Wanted: the hollow body of a toy robot's right arm, ending in a hand. Datum: the shoulder axis, where it meets the arm's inner face.

- Shoulder: a fixed stub 10 mm across enters the arm by 1 mm and bears there. The arm turns on it, at least 100 degrees forward and back, held by 1.9 N between a magnet in the stub and a loose 6 mm ball in the arm.
- Ball's cap: plug 6.35 mm square, 1 mm long.
- Front lid: 1.6 mm thick plus a 0.25 mm bead, with one pin 2.4 mm across, 3 mm long, 2.5 mm outward and 32 mm down.
- Figure's axis: 24.1 mm inward. Torso radius 22.8 mm. Head: underside 13.5 mm up, 19.3 mm in radius, then rising outward at 48 degrees. Waist radius: 11.7 mm at 27.5 mm down, 20.2 mm at 43 mm down.

The arm must be longer than 57.1 mm, so that it cannot be swallowed. 100,000 a year.

Length comes first: the arm is 63 mm overall. Its top slants at 45 degrees to pass under the head, and its inner edge bends in towards the narrow waist, then hollows out at the hand to clear the wider part below.

It is an ABS tray 18 mm deep, open at the front, with 0.6 degrees of draft. A slide forms the socket square to the leaning wall, 10.3 mm across and 1 mm deep.

The ball lies behind the socket in a pocket 6.5 mm wide that opens towards the lid. Rounded corners of 2.8 mm arch the wall, which is 1 mm at its thinnest, and a rib on the pocket's floor keeps the ball level with the socket. The arm is only 11 mm wide here, so the pocket's two walls run right across it.

The side wall is 2 mm: a 1 mm rim, and a 1 mm ledge at 1.85 mm depth that passes the pocket unbroken for the lid's weld. A cored boss in the hand takes the pin.

CAD program (FreeCAD, mm):

```python
"""Right arm tray. x runs outward, y up, and z back from the open front; the shoulder axis lies at y = 0, z = 10.5."""

import math
import FreeCAD as App
import Part
from FreeCAD import Vector

WALL = 1.6
RIB = 1.0
INSIDE_R, ROOT_R = 0.8, 0.4  # inside corners, and the roots of walls and bosses
DRAFT = 1  # degrees
FINE_DRAFT = 0.6  # on ribs, and on the polished sides of the flat blocks
PLAY = 0.12  # a side, round the lid and its pin
BEAD_H = 0.25
PIN_D = 2.4
LEAD_IN = 0.3
BOSS_D = PIN_D + 2 * (PLAY + RIB)
BALL_D = 6  # loose: it rolls over to suit the shoulder's magnet
CHAMBER_D = BALL_D + 0.5
SEAT_R = 2.8
CHAMBER_BACK_R = 1.5
PLUG_H = 1.0
STUB_D, STUB_H = 10, 0.9
SOCKET_D, SOCKET_H = STUB_D + 0.3, STUB_H + 0.1  # the stub turns freely; the shoulder's enters 0.1 deeper than STUB_H, and bears on the floor
DEPTH = 18
RIM = 1.0
TRAY_WALL = RIM + 1.0  # rim and ledge; the pockets begin behind it, so the ledge runs past them unbroken
RIM_R, BACK_R, SEAM_R = 0.6, 1.2, 0.3
LEDGE_Z = WALL + BEAD_H
LAND = 5.5  # half the flat round the socket
ARM_TOP_IN, ARM_TOP_OUT = Vector(-1.7, 12.5, 0), Vector(5.7, 19.9, 0)
ARM_BOW, WRIST, WRIST_R = Vector(11.3, -6, 0), Vector(9.5, -20.8, 0), 6
KNUCKLE, FINGER = Vector(10.8, -36.1, 0), Vector(-1.6, -44.7, 0)
PALM, THUMB = Vector(-4.6, -37.4, 0), Vector(-9.5, -30.5, 0)
ARM_CORNER_R, HAND_CORNER_R = 1.5, 2.5
ARM_MAGNET_Z = 10.5  # behind the lid's face
ARM_PINS = [(2.5, -32)]


def tan(degrees):
    return math.tan(math.radians(degrees))


# An outline is a list of pieces (start, end, centre), counterclockwise; a line has no centre.


def inward(piece, point):
    """How deep a point lies inside a piece of an outline, and the direction inward there."""
    start, end, centre = piece
    if centre is None:
        way = Vector(start.y - end.y, end.x - start.x, 0).normalize()
        return (point - start).dot(way), way
    turn = 1 if (start - centre).cross(end - centre).z > 0 else -1
    out = point - centre
    return turn * ((start - centre).Length - out.Length), out * (-turn / out.Length)


def corner_centre(first, second, depth):
    """The point at this depth inside two pieces, near the corner where they meet."""
    point = Vector(first[1])
    for _ in range(20):
        depth_1, way_1 = inward(first, point)
        depth_2, way_2 = inward(second, point)
        step_1, step_2 = depth - depth_1, depth - depth_2
        det = way_1.x * way_2.y - way_1.y * way_2.x
        point = point + Vector((step_1 * way_2.y - step_2 * way_1.y) / det,
                               (step_2 * way_1.x - step_1 * way_2.x) / det, 0)
    return point


def drafted(outline, start, end, angle):
    """A prism from height start to height end, that narrows by the draft angle on its way."""
    shift = (end - start) * tan(angle)
    faces, bottom, top = [], [], []
    for piece in outline:
        a, b, centre = piece
        low = [p + Vector(0, 0, start) for p in (a, b)]
        high = [p + inward(piece, p)[1] * shift + Vector(0, 0, end) for p in (a, b)]
        if centre is None:
            faces.append(Part.Face(Part.makePolygon([low[0], low[1], high[1], high[0], low[0]])))
            bottom.append(Part.LineSegment(low[0], low[1]).toShape())
            top.append(Part.LineSegment(high[0], high[1]).toShape())
            continue
        axis = (a - centre).cross(b - centre)
        sweep = math.degrees(math.atan2(axis.Length, (a - centre).dot(b - centre)))
        faces.append(Part.LineSegment(low[0], high[0]).toShape().revolve(centre, axis, sweep))
        out = ((a - centre) + (b - centre)).normalize()
        for edges, (p, q), z in ((bottom, low, start), (top, high, end)):
            middle = centre + Vector(0, 0, z)
            edges.append(Part.Arc(p, middle + out * (p - middle).Length, q).toShape())
    faces += [Part.Face(Part.Wire(bottom)), Part.Face(Part.Wire(top))]
    return Part.Solid(Part.Shell(faces))


def crossbar(wide, start, end):
    """A bar right across the arm, that narrows from height start to height end."""
    half = wide / 2
    tip = half - abs(end - start) * tan(FINE_DRAFT)
    section = Part.makePolygon([
        Vector(-DEPTH, -half, start),
        Vector(-DEPTH, half, start),
        Vector(-DEPTH, tip, end),
        Vector(-DEPTH, -tip, end),
        Vector(-DEPTH, -half, start),
    ])
    return Part.Face(section).extrude(Vector(2 * DEPTH, 0, 0))


def boss(height):
    """The boss that takes the lid's pin, cored to its foot; its mouth is at z = 0."""
    lean = height * tan(FINE_DRAFT)
    post = Part.makeCone(BOSS_D / 2, BOSS_D / 2 + lean, height)
    return post.cut(Part.makeCone(PIN_D / 2 + PLAY, PIN_D / 2 + PLAY - lean, height))


def socket():
    """The recess that a stub turns in, with a lead-in."""
    recess = Part.makeCone(SOCKET_D / 2 + SOCKET_H * tan(DRAFT), SOCKET_D / 2, SOCKET_H)
    recess = recess.makeFillet(LEAD_IN, [e for e in recess.Edges if e.CenterOfMass.z > SOCKET_H - 1e-5])
    return recess.fuse(Part.makeCone(SOCKET_D / 2 + LEAD_IN, SOCKET_D / 2, LEAD_IN)).removeSplitter()


def pocket_outline(z):
    """The ball pocket's section at height z; x runs inward from the block's outline."""
    grown = (ARM_MAGNET_Z - z) * tan(FINE_DRAFT)
    front = TRAY_WALL + ARM_MAGNET_Z * tan(FINE_DRAFT) - grown
    back = front + CHAMBER_D + 2 * grown
    side = CHAMBER_D / 2 + grown
    front_r, back_r = SEAT_R + grown, CHAMBER_BACK_R + grown
    corners = [
        (Vector(front + front_r, front_r - side, 0), front_r),
        (Vector(back - back_r, back_r - side, 0), back_r),
        (Vector(back - back_r, side - back_r, 0), back_r),
        (Vector(front + front_r, side - front_r, 0), front_r),
    ]
    ways = [Vector(-1, 0, 0), Vector(0, -1, 0), Vector(1, 0, 0), Vector(0, 1, 0)]
    outline = []
    for i, (centre, r) in enumerate(corners):
        after, after_r = corners[(i + 1) % 4]
        way = ways[(i + 1) % 4]
        outline.append((centre + ways[i] * r, centre + way * r, centre))
        outline.append((centre + way * r, after + way * after_r, None))
    return outline


def pocket_walls(mouth_z, floor):
    """The block that the pocket is sunk in, from its mouth to the tray's floor."""
    spare = RIB + (ARM_MAGNET_Z - mouth_z + floor - mouth_z) * tan(FINE_DRAFT)
    return crossbar(CHAMBER_D + 2 * spare, floor, mouth_z)


def pocket_room(mouth_z, floor):
    """The pocket itself; a rib on its floor stops the magnet at its height."""
    room = drafted(pocket_outline(mouth_z), mouth_z, floor, FINE_DRAFT)
    return room.cut(crossbar(RIB, floor, ARM_MAGNET_Z + CHAMBER_D / 2))


def arm_outline(by=0, corner=0):
    """A bowed bar that widens into a hand, moved inward, with its corners kept round."""
    land_top, land_foot = Vector(0, LAND, 0), Vector(0, -LAND, 0)

    def tangent_centre(land, end):
        """The centre of an arc that leaves the flat smoothly."""
        run = end - land
        return land + Vector(run.dot(run) / (2 * run.x), 0, 0)

    # each piece, and the radius of the corner at its end: 0 where it runs on smoothly, negative in a hollow
    pieces = [
        ((land_top, land_foot, None), 0),
        ((land_foot, THUMB, tangent_centre(land_foot, THUMB)), HAND_CORNER_R),
        ((THUMB, FINGER, Part.Circle(THUMB, PALM, FINGER).Center), HAND_CORNER_R),
        ((FINGER, WRIST, Part.Circle(FINGER, KNUCKLE, WRIST).Center), -WRIST_R),
        ((WRIST, ARM_TOP_OUT, Part.Circle(WRIST, ARM_BOW, ARM_TOP_OUT).Center), ARM_CORNER_R),
        ((ARM_TOP_OUT, ARM_TOP_IN, None), ARM_CORNER_R),
        ((ARM_TOP_IN, land_top, tangent_centre(land_top, ARM_TOP_IN)), 0),
    ]
    joints = []
    for i, (piece, r) in enumerate(pieces):
        after = pieces[(i + 1) % len(pieces)][0]
        if r == 0:
            point = piece[1] + inward(piece, piece[1])[1] * by
            joints.append((point, point, None))
            continue
        depth = max(r, by + corner) if r > 0 else r
        centre = corner_centre(piece, after, depth)
        joints.append((centre + inward(piece, centre)[1] * (by - depth),
                       centre + inward(after, centre)[1] * (by - depth), centre))
    outline = []
    for i, (piece, r) in enumerate(pieces):
        outline.append((joints[i - 1][1], joints[i][0], piece[2]))
        if r != 0:
            outline.append(joints[i])
    return outline


floor = DEPTH - WALL
mouth_z = ARM_MAGNET_Z - CHAMBER_D / 2 - PLUG_H

room = drafted(arm_outline(TRAY_WALL, INSIDE_R), 0, floor, FINE_DRAFT)
for x, y in ARM_PINS:  # for the lid's pins
    room = room.cut(boss(floor - LEDGE_Z).translated(Vector(x, y, LEDGE_Z)))
room = room.makeFillet(ROOT_R, [e for e in room.Edges if e.CenterOfMass.z > floor - 1e-5])
room = room.cut(pocket_walls(mouth_z, floor))
room = room.fuse(pocket_room(mouth_z, floor)).removeSplitter()

body = drafted(arm_outline(), 0, DEPTH, FINE_DRAFT)
body = body.makeFillet(BACK_R, [e for e in body.Edges if e.CenterOfMass.z > DEPTH - 1e-5])
body = body.makeFillet(RIM_R, [e for e in body.Edges if e.CenterOfMass.z < 1e-5])
body = body.cut(drafted(arm_outline(RIM, SEAM_R + PLAY), 0, LEDGE_Z, FINE_DRAFT))
body = body.cut(room)

# the joining face on the tray's side wall, level with its magnet
wall_face = App.Placement(Vector(ARM_MAGNET_Z * tan(FINE_DRAFT), 0, ARM_MAGNET_Z),
                          App.Rotation(Vector(0, 1, 0), 90 + FINE_DRAFT))
body = body.cut(socket().transformed(wall_face.toMatrix()))

result = body
Part.show(result)
```
